A steel slide tube, 60 mm outside and 48 inside, moves in and out of a fixed guide tube with a 70 mm bore, and carries one track of a mower. Its outer part runs in a bush. Its inner end needs a bearing of its own, which is your part.

Take the slide's inner end as the datum. An 8 mm cross hole passes through both walls of the slide, 15 mm from that end, and takes a spring pin 60 mm long. Beyond the end, the guide tube goes on for at least 115 mm.

The part is pressed against the guide's wall with up to 4.5 kN while the machine works. It travels 200 mm at 30 mm/s, a few times a day, with no grease and some water and grit. Make 1,200 a year.

The bearing has to slide dry on steel and shrug off water, so I turn it from acetal bar. One piece does both jobs: a spigot that sits in the slide, and a head that runs in the guide.

The head is 69.5 mm across, 0.5 less than the bore, and 40 long. Over the 38 mm ahead of its chamfer, 4.5 kN presses with 4,500 / (69.5 x 38) = 1.7 MPa, which is low for acetal. The chamfer leads it into the guide.

The spigot is 47.5 mm across and 30 long, so the slide's cross hole comes at its middle. An 8 mm hole there takes the spring pin, which drags the plug along. It also takes side load: the pin is tight in its hole, while the spigot has 0.25 mm of play all round in the slide, so a load across the pin reaches the pin before the spigot touches. With the load at the middle of the head's 38 mm, and the spigot then propped at the slide's mouth, the pin takes up to 4,500 x 19 / 15 = 5,700 N. It presses on the acetal with 5,700 / (8 x 27.5) = 26 MPa, under half of the yield of some 65 MPa, and a heavy-duty spring pin of this size holds over 42 kN in double shear. A 20 mm bore runs right through.

The part in build123d (millimetres):

```python
"""Slide plug. Bears the slide's inner end in the guide tube."""

import math
from build123d import *

SLIDE_D = 60
SLIDE_WALL = 6
GUIDE_D = 80
GUIDE_WALL = 5
PLUG_PIN_IN = 15


def outline(points, radius=0):
    """A face through corners (x, y) or (x, y, radius); radius rounds those that name none."""
    corners = [(Vector(p[0], p[1]), p[2] if len(p) > 2 else radius) for p in points]
    if sum((a[0].cross(b[0])).Z for a, b in zip(corners, corners[1:] + corners[:1])) < 0:
        corners.reverse()
    ends, edges = [], []
    for (a, _), (b, r), (c, _) in zip(corners[-1:] + corners[:-1], corners, corners[1:] + corners[:1]):
        back, on = (a - b).normalized(), (c - b).normalized()
        half = math.acos(max(-1, back.dot(on))) / 2
        r = r if back.dot(on) > -0.9999 else 0
        leg = r / math.tan(half)
        ends.append((b + back * leg, b + (back + on).normalized() * (r / math.sin(half) - r) if r else None, b + on * leg))
    for (start, middle, end), after in zip(ends, ends[1:] + ends[:1]):
        if middle is not None:
            edges.append(Edge.make_three_point_arc(start, middle, end))
        if (after[0] - end).length > 1e-6:
            edges.append(Edge.make_line(end, after[0]))
    return Face(Wire(edges))


def turned(profile):
    """Revolves (radius, z) corners about z."""
    with BuildPart() as piece:
        with BuildSketch(Plane.XZ):
            add(outline(profile))
        revolve(axis=Axis.Z)
    return piece.part


def rod(start, end, d, mode=Mode.ADD):
    way = Vector(end) - Vector(start)
    add(Solid.make_cylinder(d / 2, way.length, Plane(start, z_dir=way)), mode=mode)


a, b = SLIDE_D / 2 - SLIDE_WALL - 0.25, GUIDE_D / 2 - GUIDE_WALL - 0.25
with BuildPart() as plug:
    add(turned([(10, -30), (a - 1, -30), (a, -27), (a, 0), (b, 0), (b, 38), (b - 2, 40), (10, 40)]))
    rod((-SLIDE_D, 0, -PLUG_PIN_IN), (SLIDE_D, 0, -PLUG_PIN_IN), 8, Mode.SUBTRACT)

result = plug.part
```
